A plastic stirrer turns inside a clear plastic bowl, and its front end needs a bearing there. The bearing stays in the bowl, lies in sugary, slightly acid drink, and is washed with it daily.

Datum: the mouth of a round socket in the bowl's front wall. The socket is 22 mm across and 14 mm deep, with a wall 3 mm thick. The stirrer's nose is 16 mm in diameter and goes in 12 mm; its tip has a 2.5 mm chamfer. Behind the nose a shoulder, 21 mm across, runs against the bearing at the datum and keeps the stirrer from moving forward.

The bowl is pushed on blind, and the nose may then hang up to 3 mm low. It must find its own way in. In use it turns at 32 rpm with about 20 N sideways. Two per machine make 6,000 a year.

Left to run in the bare socket, the nose would wear the clear plastic. A ring of 304 stainless steel, turned from bar, gives it a hard surface that stands the drink and the washing.

The bore is 16.3 mm, a play of 0.3 mm on the nose. Its mouth has a 1.5 mm chamfer. Together with the 2.5 mm on the nose and half the play, that catches an offset of 4.1 mm, more than the 3 mm expected.

Outside, the ring is 22.1 mm across, so it presses into the 22 mm socket and stretches the plastic by only about 0.5 %. Its inner end starts at 21 mm to lead it in. At 13.7 mm long it reaches almost to the socket's floor and ends flush with the mouth, where the stirrer's shoulder runs on steel.

CAD program (FreeCAD, mm):

```python
"""Nose ring. The stirrer's front bearing, pressed in flush with the mouth of the bowl's socket.

Its knurl is not drawn; the outside diameter is the size over it.
z = 0 is the ring's inner end; the datum, the socket's mouth, is at z = 13.7.
"""

import FreeCAD as App
import Part
from FreeCAD import Vector

SOCKET_R = 11
NOSE_RING = 13.7
NOSE_D = 16
NOSE_LEAD = (2.5, 1.5)

bore, lead = NOSE_D / 2 + 0.15, NOSE_LEAD[1]

profile = Part.makePolygon([
    Vector(bore, 0, 0),
    Vector(SOCKET_R - 0.5, 0, 0),
    Vector(SOCKET_R + 0.05, 0, 1),
    Vector(SOCKET_R + 0.05, 0, NOSE_RING),
    Vector(bore + lead, 0, NOSE_RING),
    Vector(bore, 0, NOSE_RING - lead),
    Vector(bore, 0, 0),
])

result = Part.Face(profile).revolve(Vector(0, 0, 0), Vector(0, 0, 1), 360)
Part.show(result)
```
